The hind shin of a life-size model locust swings on a 0.6 mm knee pin in a 1.7 mm slot, from 20 degrees short of straight to 175 degrees folded, where it must lie under a thigh whose underside is 2.7 mm below the pin's level at 17.8 mm from the knee. A 0.08 mm tendon, fixed in this part, pulls with up to 1.3 N along lines 1.0 mm above and below the pin and 0.435 mm to either side of the middle; the thigh offers stop faces 0.6 mm behind the pin above and 1.3 mm behind it below. The ankle pin, 0.405 mm across, is 20 mm along the shin and takes a foot tongue 0.34 mm thick at its eye beside a 0.25 mm rubber ring squeezed by 28%; the tongue's neck, 0.6 mm wide, sweeps from 100 degrees off the shin's line on the side that folds against the thigh to 105 degrees on the other; 80 are made a year, the same for both legs.

A straight shin would fold into the thigh: 18 mm from the knee it would be only 1.6 mm below the pin, where the thigh reaches 2.7. I set the shaft 1.8 mm off the pin's line on a crank, which brings its centre to 3.4 mm and its near side to 2.8 mm, just clear.

The head is also the tendon's drum. A groove on each side of the 0.7 mm crank has a floor of 0.96 mm radius, so the thread's centre runs at 1.0 mm and the lever stays constant. The thread is knotted in a 0.4 mm cross hole and glued there, as the knot, about 0.25 mm thick, could slip through. Two flats on the head land on the thigh's stop faces.

The hub is 1.5 mm wide and leaves 0.1 mm a side in the slot. At the ankle is a fork 1.26 mm wide with a 0.52 mm slot: 0.34 for the eye and 0.18 for the ring.

Nine pairs of spines and two pairs of spurs make resin printing the natural process. It lies spines up.

CAD program (build123d, mm):

```python
"""Hind tibia."""

import math
from bisect import bisect
from itertools import accumulate
from build123d import *

LEFT, RIGHT = -1, 1
SIDES = (LEFT, RIGHT)
DRILL_PLAY = 0.05
DRILL_STOCK = 0.02  # printed holes leave this for the drill
LEAD_IN = 0.08
PIN_BORE = 0.4
TONGUE_PLAY = 0.04
ANKLE = (1.26, 0.52, 0.6, 0.43, 0.3, 0.25)
HIND_ANKLE_RANGE = (-30, 175)
HIND_TIBIA_SHAPE, ELBOW_X = [(0, 0.2, 0.15, 2.1), (0.4, 0.5, 0.42, 2.1), (1.5, 0.62, 0.54, 2.1), (4.7, 0.68, 0.68, 2.1), (12.7, 0.58, 0.54, 2.1), (-1.6, 0.54, 0.54, 2.2)], -0.7
HIND_HEEL_ANGLE = -70
SPURS, SPUR_R = [[(-0.9, 0.35, -0.2), (-0.3, 0.7, -0.95)], [(-0.2, 0.44, -0.3), (0.95, 0.7, -0.75)]], 0.16
HIND_TIBIA = 20
TIBIA_CRANK = 1.8
HEEL_RISE = 0.25
HIND_HUB = 1.5
HIND_HEAD_R = 1.25
HIND_HEAD_THICK = 0.7
HIND_PIN_D = 0.6
HIND_PIN_LENGTH = 3
HIND_KNEE_OPEN, HIND_KNEE_FOLD = 20, 175
BRIDGE_X = -0.6
LIP_X = -1.3
TENDON_LEVER, TENDON_D, TENDON_HOLE_D = 1.0, 0.08, 0.4
DRUM_GROOVE, DRUM_LIP_R = 0.17, 1.15
SPINES, SPINE_START, SPINE_PITCH, SPINE_LENGTH, SPINE_SPLAY, SPINE_RAKE, SPINE_R = 9, 7.4, 1.35, 1.15, 48, 0.5, 0.24


def polar(r, degrees):
    return r * math.cos(math.radians(degrees)), r * math.sin(math.radians(degrees))


def sided(point, side):
    return point[0], side * point[1], *point[2:]


def even(rows, count):
    """Rows at even steps, on curves that pass through the given ones and never overshoot them."""
    flat = [(*r[:4], *(r[4] if isinstance(r[4], tuple) else (r[4], r[4])), r[5]) for r in rows]
    steps = [math.hypot(b[0] - a[0], max(abs(v - u) for u, v in zip(a[1:4], b[1:4]))) for a, b in zip(flat, flat[1:])]
    rates = [[(v - u) / h for u, v in zip(a, b)] for a, b, h in zip(flat, flat[1:], steps)]
    slopes = [rates[0], *([2 * p * q / (p + q) if p * q > 0 else 0 for p, q in zip(a, b)] for a, b in zip(rates, rates[1:])), rates[-1]]
    out = []
    for i in range(count):
        s, k = i * sum(steps) / (count - 1), 0
        while k < len(steps) - 1 and s > steps[k]:
            s, k = s - steps[k], k + 1
        t, h = s / steps[k], steps[k]
        r = [(1 + 2 * t) * (1 - t) ** 2 * a + t * (1 - t) ** 2 * h * p + t * t * (3 - 2 * t) * b + t * t * (t - 1) * h * q for a, b, p, q in zip(flat[k], flat[k + 1], slopes[k], slopes[k + 1])]
        out.append((*r[:4], (r[4], r[5]), r[6]))
    return out


def arch(x, half, high, power, mid):
    """Thirteen evenly spaced points over one half of a section, and their spacing."""
    turns = [k * math.pi / 200 for k in range(201)]
    rise = [abs(math.sin(t)) ** (2 / power) if 0 < k < 200 else 0 for k, t in enumerate(turns)]
    fine = [(x, half * math.copysign(abs(math.cos(t)) ** (2 / power), math.cos(t)), mid + high * r) for t, r in zip(turns, rise)]
    run = [0, *accumulate(math.dist(a, b) for a, b in zip(fine, fine[1:]))]
    spots = [(bisect(run, s := run[-1] * k / 12) - 1, s) for k in range(1, 12)]
    between = [tuple(a + (b - a) * (s - run[i]) / (run[i + 1] - run[i]) for a, b in zip(fine[i], fine[i + 1])) for i, s in spots]
    return [Vector(p) for p in (fine[0], *between, fine[-1])], run[-1] / 12


def outline(x, half, z0, z1, n, mid):
    edges = []
    for high, power in zip((z1 - mid, z0 - mid), n):
        points, step = arch(x, half, high, power, mid)
        ways = [Vector(0, 0, way * math.copysign(step, high)) for way in (1, -1)]
        edges.append(Edge.make_spline(points, ways, parameters=list(range(13)), scale=False))
    return Wire(edges)


def skin(rows, at=Plane.XY, count=20):
    """A smooth solid through the rows."""
    return Solid.make_loft([at * outline(*r) for r in even(rows, count)])


def spike(root, tip, r, tip_r=0.08):
    way = Vector(tip) - Vector(root)
    return Solid.make_cone(r, tip_r, way.length, Plane(root, z_dir=way))


def rod(start, end, d):
    way = Vector(end) - Vector(start)
    return Solid.make_cylinder(d / 2, way.length, Plane(start, z_dir=way))


def drilled(start, end, d):
    """A hole as it is printed, before the drill takes it to d."""
    return rod(start, end, d - DRILL_STOCK)


def lead_in(mouth, inward, d):
    """The chamfer at a drilled hole's mouth."""
    r = (d - DRILL_STOCK) / 2
    return spike(mouth, Vector(mouth) + Vector(inward) * 2 * LEAD_IN, r + LEAD_IN, r - LEAD_IN)


def fork_end(hinge, x):
    """The last rows of a limb: full at the pin, and rounded off beyond it."""
    width, _, r, *_ = hinge
    return [(x + ahead * r, wide * width / 2, -high * r, high * r, 3, 0) for ahead, wide, high in ((-0.5, 0.98, 0.98), (0, 1, 1), (0.5, 0.96, 0.87), (0.85, 0.82, 0.53), (1, 0.62, 0.2))]


def limb(stations, length, hinge, count):
    return skin([(x + length * (x < 0), half, -high, high, n, 0) for x, half, high, n in stations] + fork_end(hinge, length), count=count)


def pin_hole(x=0.0, z=0.0, d=PIN_BORE):
    return drilled((x, -HIND_PIN_LENGTH, z), (x, HIND_PIN_LENGTH, z), d)


def fork_room(hinge, low, high, x, z=0.0):
    """The pin's seat, and the slot that a tongue sweeps between two angles; its two flanks are the stops."""
    _, slot, r, eye, neck, _ = hinge
    with BuildPart() as room:
        with BuildSketch(Plane.XZ):
            with Locations((x, z)):
                Circle(eye + TONGUE_PLAY)
                Polygon((0, 0), *(polar(4 * r, low + (high - low) * k / 4) for k in range(5)), align=None)
                for angle in (low, high):
                    Rectangle(5 * r, 2 * neck, rotation=angle, align=(Align.MIN, Align.CENTER))
        extrude(amount=slot / 2, both=True)
        add(pin_hole(x, z, PIN_BORE + DRILL_PLAY))
    return room.part


def on_tibia(x, z, bend):
    """Where a point of the femur, counted from the knee's pin, lies on the tibia at that bend."""
    return tuple((Rot(0, 0, bend) * Pos(x, z)).position)[:2]


TENDON_HOLE = polar(TENDON_LEVER + (TENDON_HOLE_D - TENDON_D) / 2, (HIND_KNEE_OPEN + HIND_KNEE_FOLD) / 2)

floor, hub = TENDON_LEVER - TENDON_D / 2, HIND_HUB / 2
with BuildPart() as tibia:
    # head: the crank to the shaft, with the flats that land on the thigh's stop faces
    with BuildSketch(Plane.XZ):
        Circle(HIND_HEAD_R)
        Polygon((0, 0), *(on_tibia(LIP_X, z, HIND_KNEE_FOLD) for z in (0, -TIBIA_CRANK)), (0, TIBIA_CRANK + HEEL_RISE),
                *(on_tibia(x, z, HIND_KNEE_OPEN) for x, z in ((0, TIBIA_CRANK + HEEL_RISE), (BRIDGE_X, TIBIA_CRANK), (BRIDGE_X, 0))), align=None)
    extrude(amount=HIND_HEAD_THICK / 2, both=True)
    # hub and drum, with a groove on each side of the crank
    with BuildSketch():
        half = [(0, hub), (HIND_PIN_D, hub), (DRUM_LIP_R, hub - 0.05), (DRUM_LIP_R, hub - 0.15), (floor, HIND_HEAD_THICK / 2 + DRUM_GROOVE)]
        Polygon(*((r, -y) for r, y in half), *half[::-1], align=None)
    revolve(axis=Axis.Y)
    with Locations((0, 0, TIBIA_CRANK)):
        add(Pos(ELBOW_X, 0, 0) * limb(HIND_TIBIA_SHAPE, HIND_TIBIA - ELBOW_X, ANKLE, 90))
        # two rows of spines, and two pairs of spurs at the ankle
        add([Pos(HIND_TIBIA, 0, 0) * spike(*(sided(p, side) for p in spur), SPUR_R, SPUR_R / 3) for spur in SPURS for side in SIDES])
        up, out = polar(SPINE_LENGTH, SPINE_SPLAY)
        add([spike((x, side * out / 4, up / 4), (x + SPINE_RAKE, side * out, up), SPINE_R) for x in (SPINE_START + k * SPINE_PITCH for k in range(SPINES)) for side in SIDES])
    add(fork_room(ANKLE, *(end + HIND_HEEL_ANGLE for end in HIND_ANKLE_RANGE), HIND_TIBIA, TIBIA_CRANK), mode=Mode.SUBTRACT)
    add([pin_hole(0, 0, HIND_PIN_D + DRILL_PLAY), pin_hole(*TENDON_HOLE, TENDON_HOLE_D)], mode=Mode.SUBTRACT)
    add([lead_in((0, side * hub, 0), (0, -side, 0), HIND_PIN_D + DRILL_PLAY) for side in SIDES], mode=Mode.SUBTRACT)

result = tibia.part
```
